The deck closes the top of a small indoor robot's box body and carries its control board. Take x = 0 at the wheel axle, with x negative toward the nose, and y = 0 in the middle. The side walls are 2 mm thick, with inner faces at y = ±23.5 and openings for the deck at x = -57 to -53.35, -19.15 to -14.85 and 1.85 to 6; the first and last are open at the wall's ends. A 36 x 2 mm upright stands at x = 4 to 6. The board, centred at x = -22.8, has M2.5 holes at ±21.5 and ±14.7 mm. Below it, plugs and pins reach y = ±17.7 between x = -36 and -5, and y = ±10 between x = -43.5 and 0.3. Two flat leads, 3.4 x 1.1 mm with 7.8 x 2.6 mm plugs, pass down near x = -54 at y = ±7. In a drop, board and radio press with about 13 N. Ten are needed a year.

This is a flat plate with many openings and a light load, so I laser-cut it from 2 mm acrylic and cement it to the walls. Three tabs a side, 51 mm across their tips, enter the wall openings and square the box.

The connectors need a wide opening in the middle and a long one toward the ends. Two overlapping windows, 34.8 x 36 mm and 46 x 22 mm, give both and leave material at the four board screws. Threads cut in 2 mm acrylic would strip, so each screw gets a 3.6 mm hole for a bonded brass insert. At least 1.5 mm of sheet remains between hole and window.

The lead slot is stepped. A plug passes through the 8.6 x 3.1 mm middle, then its lead moves sideways into the 1.7 mm wide part and stays there. A 36.3 mm notch at the tail clears the upright.

CAD program (CadQuery, mm):

```python
"""Deck."""

import cadquery as cq

SHEET = 2  # cast sheet, picked to within 0.1
TAB_PLAY = 0.3
GLUE_PLAY = 0.1  # metal and nylon are bonded to the acrylic with two-part methacrylate, cold and without pressure
INSERT_D = 3.5
BODY_W = 51  # over the outer faces of the side walls
INNER_W = BODY_W - 2 * SHEET
NOSE_X = -58
TAIL_X = 6
DECK_CORNER = 2.5
DECK_TABS = ((NOSE_X, -53.5), (-19, -15), (2, TAIL_X))
BACKREST_W = 36
SLOT_X, LEAD_SLOT, PLUG_SLOT = -55.2, (1.7, 19), (3.1, 8.6)
DECK_WINDOWS, DECK_WINDOW_X = ((34.8, 36), (46, 22)), 0.8  # for the plugs and pins under the board
BOARD_X = -22.8
BOARD_HOLES = [(x, y) for x in (-21.5, 21.5) for y in (-14.7, 14.7)]


def patch(x0, x1, y0, y1):
    """A rectangle between two corners, as thick as the sheet."""
    return cq.Workplane("XY", origin=((x0 + x1) / 2, (y0 + y1) / 2, 0)).box(abs(x1 - x0), abs(y1 - y0), SHEET)


deck = patch(NOSE_X, TAIL_X, -INNER_W / 2, INNER_W / 2)
for x0, x1 in DECK_TABS:
    deck = deck.union(patch(x0, x1, -BODY_W / 2, BODY_W / 2))
deck = deck.edges("|Z").edges("<X").fillet(DECK_CORNER)
deck = deck.cut(patch(TAIL_X - SHEET, TAIL_X, -(BACKREST_W + TAB_PLAY) / 2, (BACKREST_W + TAB_PLAY) / 2))
for length, width in (LEAD_SLOT, PLUG_SLOT):  # a plug goes through the wide part, its lead stays in the narrow one
    deck = deck.cut(patch(SLOT_X, SLOT_X + length, -width / 2, width / 2))

board = cq.Workplane("XY", origin=(BOARD_X, 0, 0))
deck = deck.cut(board.pushPoints(BOARD_HOLES).circle((INSERT_D + GLUE_PLAY) / 2).extrude(SHEET, both=True))
for size in DECK_WINDOWS:
    deck = deck.cut(board.center(DECK_WINDOW_X, 0).box(*size, SHEET).edges("|Z").fillet(1))

result = deck
```
